- Job: reduce crosstalk between network sockets that sit side by side in a panel. One covers each flank of a socket; it has no earth connection.
- Datum: the socket's front face and mid-height, in mm.
- Flank: flat nose, 16 high, from the face to depth 9.8. A collar then steps out by 1.2 and runs on flush to 17.6, with a seam between two mouldings at 14.2.
- In the collar's front face are two channels, 3.9 wide, centred 4 above and below mid-height. Plastic hook tips lie in them, 0.4 behind that face.
- The panel's sheet bears on the collar's front face, and its opening leaves only 0.16 beside the nose.
- Dry rooms, -10 to 60 °C; fitted by hand or machine after the mouldings are joined.
- 2,000,000 a year.

With 0.16 mm beside the nose, only a foil will do. Copper screens without an earth connection. It is coated white and sticks on with its own adhesive, and the three together are 0.08 thick, which leaves half the gap free: 0.035 of copper, 0.03 of adhesive and 0.015 of coat.

The screen should cover nose and collar in one piece, but foil across the collar's front face would lie under the panel. So a window from depth 9.3 to 10.5 clears that face, and only two bridges, 2.7 wide, cross it. They climb inside the channels at 80 degrees, ahead of the hook tips, and the sheet still bears on plastic.

The foil is 15 high and runs from 0.6 to 16.6, just short of the flank's edges, where it could be picked up. The outer corners are rounded by 1.2 for the same reason, and the bridges' roots by 0.4 against tearing.

It is blanked, stepped in a press tool with 0.2 inside radii, then pierced and trimmed, so that the outline doesn't depend on how the foil draws in.

The model, in FreeCAD:

```python
"""Side barrier."""

from math import radians, tan
import FreeCAD as App
import Part
from FreeCAD import Vector

draft = 0.5
gap = 0.1
corner_r = 0.4
face_w = 14.2
foil_t = 0.08
collar_w = 16.8
collar_y = 9.8
hook_z = 4
foil_h, foil_y0, foil_y1, foil_r, foil_bend_r, ramp = 15, 0.6, 16.6, 1.2, 0.2, 80
window_y0, window_y1, bridge_w = 9.3, 10.5, 2.7


def grow(length, angle=draft):
    return length * tan(radians(angle))


def foil_path(offset):
    """The corners (x, y) of a line at an offset from a barrier's middle: along the nose, up the step, along the collar."""
    step, foot_y = (collar_w - face_w) / 2 - grow(collar_y), collar_y + foil_t / 2 - offset * tan(radians(ramp / 2))
    x = foil_t / 2 + offset
    return [(x, foil_y0), (x, foot_y), (x + step, foot_y + step / tan(radians(ramp))), (x + step, foil_y1)]


def edges_along_x(shape):
    return [e for e in shape.Edges if abs(e.tangentAt(e.FirstParameter).x) > 0.99]


back, front = foil_path(-foil_t / 2), foil_path(foil_t / 2)
points = [Vector(x, y, -foil_h / 2) for x, y in front + back[::-1]]
barrier = Part.Face(Part.makePolygon(points + points[:1])).extrude(Vector(0, 0, foil_h))
for (x, y), bend_r in (
    (front[1], foil_bend_r),
    (back[1], foil_bend_r + foil_t),
    (back[2], foil_bend_r),
    (front[2], foil_bend_r + foil_t),
):
    corner = Vector(x, y, 0)
    edge = min(barrier.Edges, key=lambda e: e.CenterOfMass.distanceToPoint(corner))
    barrier = barrier.makeFillet(bend_r, [edge])

# Two panels, joined by a bridge over each hook
bridges = [
    Part.makeBox(collar_w, window_y1 - window_y0, bridge_w, Vector(-collar_w / 2, window_y0, z - bridge_w / 2))
    for z in (hook_z, -hook_z)
]
panels = []
for y0, y1 in ((foil_y0, window_y0), (window_y1, foil_y1)):
    panel = Part.makeBox(collar_w, y1 - y0, foil_h, Vector(-collar_w / 2, y0, -foil_h / 2))
    panels.append(panel.makeFillet(foil_r, edges_along_x(panel)))
side = panels[0].multiFuse(panels[1:] + bridges).removeSplitter()
side = side.makeFillet(
    corner_r,
    [e for e in edges_along_x(side) if abs(e.CenterOfMass.z) < hook_z + bridge_w / 2 + gap],
)

result = barrier.common(side).removeSplitter()
Part.show(result)
```
